- One wall of the turning box at the foot of a small robot arm. It holds the shoulder servo and anchors a levelling rod. 2,000 a year.
- Datum: shoulder axis; x to the rear, z up.
- Servo: case 22.8 × 12.2 mm, centred on (5.3, 0), put in from outside until its ears meet the wall. Two M3 screws at (5.3, ±10) pull a collar on to the ears and must hold in this plate.
- Cross plates, 3 mm thick, at x −10 and 41: each has 3 mm wide tabs at z −26 and −12, and an M3 screw at z −19.
- Floor, 3 mm thick, mid-plane at z −24: tabs 14 mm long at x 1.5 and 10 mm at x 32.
- Levelling rod, outside: turns on an M3 screw at (37, 16.5) that this plate holds; about 1 N.
- Servo stall torque: 0.17 N m.
- Room: screw heads pass below z −34. The box turns about an upright axis at x 11, 26.6 mm inside this plate's outer face, and a circuit board stands 46.7 mm from that axis.

The wall locates six neighbours by holes and slots in one plane, so it is laser cut from 3 mm acrylic, which places them all in one set-up.

The servo's window is 23.3 × 12.7 mm, 0.5 mm over the case. At stall the case pushes on the window's long edges, near their ends, with about 0.17 / 0.023 = 7 N, which the sheet takes easily.

Slots are 0.2 mm larger than their tabs. The box screws pass through 3.2 mm holes. The collar's and the rod's screws are held here, in drilled and tapped M3 threads, which leave little hoop stress in the acrylic.

The outline runs from x −13.5 to 44.5 and from z −30 upward. Its top slopes up toward the rear only to reach the rod's foot, where at least 2.7 mm of sheet surrounds the thread. Corners have a 2.5 mm radius. The rear edge passes inside the 46.7 mm limit as the box turns.

The part in CadQuery (millimetres):

```python
"""Right side plate, drawn flat: x to the rear and y up from the shoulder axis, z inward from the outer face. Its top rises to the foot of the levelling rod."""

import cadquery as cq

T = 3  # extruded acrylic sheet, within 0.15
PLAY = 0.2  # between plates that turn on each other, and round a tab in its slot
SLOT = T + PLAY
M3 = 3
PIVOT_HOLE = 3.2  # an M3 screw runs in it
TAPPED = M3  # drilled and tapped, so that its screw leaves the acrylic without hoop stress
CASE_L = 22.8
CASE_W = 12.2
CASE_AX = 6.1
CASE_MID = CASE_L / 2 - CASE_AX
WINDOW, WINDOW_R = (CASE_L + 0.5, CASE_W + 0.5), 0.7
REAR_OFFSET = (37, 16.5)
BOX_FRONT, BOX_REAR, BOX_TOP, BOX_BOTTOM = -13.5, 44.5, 13.5, -30
CROSS_X = (-10, 41)
CROSS_SCREW = -19
CROSS_TABS = (-26, -12)
FLOOR_Z = -25.5
FLOOR_TABS = [(1.5, 14), (32, 10)]  # middle and length
COLLAR_SCREW = 10


def servo_window(x):
    return cq.Workplane("XY").center(x, 0).rect(*WINDOW).extrude(T).edges("|Z").fillet(WINDOW_R)


def side_plate_holes(plate):
    plate = (
        plate.cut(servo_window(CASE_MID))
        .faces(">Z")
        .workplane(origin=(0, 0, T))
        .pushPoints([(CASE_MID, -COLLAR_SCREW), (CASE_MID, COLLAR_SCREW)])
        .hole(TAPPED)
        .pushPoints([(x, CROSS_SCREW) for x in CROSS_X])
        .hole(PIVOT_HOLE)
        .pushPoints([(x, z) for x in CROSS_X for z in CROSS_TABS])
        .rect(SLOT, SLOT)
        .cutThruAll()
    )
    for x, length in FLOOR_TABS:
        plate = plate.pushPoints([(x, FLOOR_Z + T / 2)]).rect(length + PLAY, SLOT).cutThruAll()
    return plate


outline = [
    (BOX_FRONT, BOX_BOTTOM),
    (BOX_REAR, BOX_BOTTOM),
    (BOX_REAR, 9),
    (REAR_OFFSET[0] + 2.5, REAR_OFFSET[1] + 5),
    (CASE_MID - 3, BOX_TOP),
    (BOX_FRONT, BOX_TOP),
]
plate = cq.Workplane("XY").polyline(outline).close().extrude(T).edges("|Z").fillet(2.5)
plate = side_plate_holes(plate).pushPoints([REAR_OFFSET]).hole(TAPPED)

result = plate
```
